We need 1,500 soft fin-ray fingers a year for a three-finger gripper that lifts fruit and packs 20 to 100 mm across. A finger hangs from the flat underside of its holder, whose centre is the datum; there its root enters a pocket 34.2 mm long, 10.2 mm wide and 8.2 mm deep with 3.2 mm corner radii, and the tips of M3 screws enter 3.5 mm from both sides at ±6 mm along the pocket, 4 mm above the face. The holder is 40 mm long and 23 mm wide, and the finger may reach 100 mm below it. It presses on the goods with up to 6 N near its tip, must curl round them and spring back, and has to be food grade and easy to spot if a piece breaks off.

Two skins joined by thin-ended ribs make a wedge that curls toward whatever presses on it. I make it 92 mm long and 36 mm deep at the root, with skins from 2.5 mm down to 2 mm at the tip. Eight ribs sit 10 mm apart. The six longer ones are 2.3 mm thick in the middle so they stay straight, and 1 mm at the ends, where they hinge.

Blue food-grade TPU of 95 Shore A springs back and shows up among food. Moulding suits the number, and its smooth surface wipes clean. The mould parts on the middle plane and draws along the openings, with 0.5 degrees of draft. A side slide forms 140 low dots on the grip face for hold.

The root is a 34 × 10 × 8 mm tenon with its corners cut off by 2.2 mm for the pocket's radii. The edges of these cuts still overlap the radii by 0.03 mm, which the soft TPU gives as the root is pushed in. Two 3 mm holes take the screw tips, and three hollows keep the walls even so it doesn't sink.

CAD program (CadQuery, mm):

```python
"""Finger."""

import math
import cadquery as cq

FINGER_SCREWS = [(-6, 4), (6, 4)]
BLADE_LEN, BLADE_ROOT, BLADE_ANGLE = 92, 36, 10
SKIN_ROOT, SKIN_TIP = 2.5, 2
BLADE_W, TIP_W, TIP_HOLLOW = 19, 11.5, 0.7
RIBS, RIB_FIRST, RIB_PITCH = 8, 10.5, 10
RIB_T, RIB_END_T, RIB_END, RIB_RAMP = 2.3, 1, 3.6, 1
DOT_D, DOT_H, DOT_COLUMNS, DOT_ROWS, DOT_FIRST, DOT_PITCH = 1.2, 0.25, 5, 28, 3.5, 3.1
ROOT_LEN, ROOT_W, ROOT_H, ROOT_CORNER, ROOT_HOLE = 34, 10, 8, 2.2, 3
ROOT_CORES, ROOT_CORE = (-12, 0, 12), (4.5, 4, 1)  # hollows that keep the walls even
DRAFT = 0.5  # from the middle plane


def blade_half(along):
    """Half the wedge's depth, so far from its root."""
    return BLADE_ROOT / 2 - along * math.tan(math.radians(BLADE_ANGLE))


def blade_width(along):
    return BLADE_W - (BLADE_W - TIP_W) * along / BLADE_LEN


def cell_half(along):
    """Half the room between the skins, which thin toward the tip."""
    skin = SKIN_ROOT - (SKIN_ROOT - SKIN_TIP) * along / BLADE_LEN
    return blade_half(along) - skin / math.cos(math.radians(BLADE_ANGLE))


def wedge(half, top, apex, radius):
    """A triangle that points down, with a round tip."""
    points = [(-half, top), (0, -apex), (half, top), (-half, top)]
    return cq.Sketch().polygon(points).vertices("<Y").fillet(radius)


def finger_cells(depth):
    """The openings between skins and ribs, wider toward the outside."""
    apex = BLADE_LEN * cell_half(0) / (cell_half(0) - cell_half(BLADE_LEN))
    room = wedge(cell_half(-RIB_END_T), RIB_END_T, apex, TIP_HOLLOW)
    cells = cq.Workplane("XZ").placeSketch(room).extrude(depth, taper=-DRAFT)
    # the root closes the room from above
    cells = cells.cut(
        cq.Workplane("XZ")
        .center(0, RIB_END_T / 2)
        .rect(BLADE_ROOT, 3 * RIB_END_T)
        .extrude(depth, taper=DRAFT)
    )
    for along in [RIB_END_T / 2] + [RIB_FIRST + k * RIB_PITCH for k in range(RIBS)]:
        middle = cell_half(along) - RIB_END
        plane = cq.Workplane("XZ", origin=(0, 0, -along))
        cells = cells.cut(plane.rect(BLADE_ROOT, RIB_END_T).extrude(depth, taper=DRAFT))
        if middle > RIB_RAMP:
            # the ramps run on to a point inside the thin rib
            point = middle + RIB_RAMP * RIB_END_T / (RIB_T - RIB_END_T)
            side = [(middle - RIB_RAMP, -RIB_T / 2), (point, 0), (middle - RIB_RAMP, RIB_T / 2)]
            thick = cq.Workplane("XZ", origin=(0, 0, -along)).polyline(side + [(-x, -y) for x, y in side]).close()
            cells = cells.cut(thick.extrude(depth, taper=DRAFT))
    return cells


lean = math.radians(BLADE_ANGLE)
apex = BLADE_ROOT / 2 / math.tan(lean)
tip = (apex - BLADE_LEN) * math.sin(lean) / (1 - math.sin(lean))
ball = (DOT_D**2 / 4 + DOT_H**2) / (2 * DOT_H)
depth = BLADE_W / 2 + 1

# one drafted half, then its mirror image
blade = cq.Workplane("XZ").placeSketch(wedge(BLADE_ROOT / 2, 0, apex, tip)).extrude(depth, taper=DRAFT)
root = (
    cq.Workplane("XZ")
    .center(0, (ROOT_H - RIB_END_T) / 2)
    .rect(ROOT_LEN, ROOT_H + RIB_END_T)
    .extrude(depth, taper=DRAFT)
)
core_sketch = (
    cq.Sketch()
    .push([(x, ROOT_H / 2) for x in ROOT_CORES])
    .rect(ROOT_CORE[0], ROOT_CORE[1])
    .reset()
    .vertices()
    .fillet(ROOT_CORE[2])
)
cores = cq.Workplane("XZ").placeSketch(core_sketch).extrude(depth, taper=-DRAFT)
finger = blade.union(root).cut(finger_cells(depth)).cut(cores).mirror("XZ", union=True)

half = [(TIP_W / 2, -BLADE_LEN - 1), (BLADE_W / 2, 0), (ROOT_W / 2, 0), (ROOT_W / 2, ROOT_H + 1)]
finger = finger.intersect(
    cq.Workplane("YZ")
    .polyline(half + [(-y, z) for y, z in reversed(half)])
    .close()
    .extrude(BLADE_ROOT, both=True)
)
finger = finger.cut(
    cq.Workplane("XY")
    .rarray(ROOT_LEN, ROOT_W, 2, 2)
    .polygon(4, 2 * ROOT_CORNER)
    .extrude(ROOT_H + 1)
)
finger = finger.cut(
    cq.Workplane("XZ").pushPoints(FINGER_SCREWS).circle(ROOT_HOLE / 2).extrude(BLADE_W, both=True)
)

rows = [DOT_FIRST + k * DOT_PITCH for k in range(DOT_ROWS)]
across = [(k + 1) / (DOT_COLUMNS + 1) - 0.5 for k in range(DOT_COLUMNS)]
sunk = ball - DOT_H
centres = [
    (-blade_half(s) + sunk * math.cos(lean), f * blade_width(s), -s + sunk * math.sin(lean))
    for s in rows
    for f in across
]
dots = cq.Workplane("XY").pushPoints(centres).sphere(ball, combine=False)  # dots of the grip face

result = finger.union(dots)
```
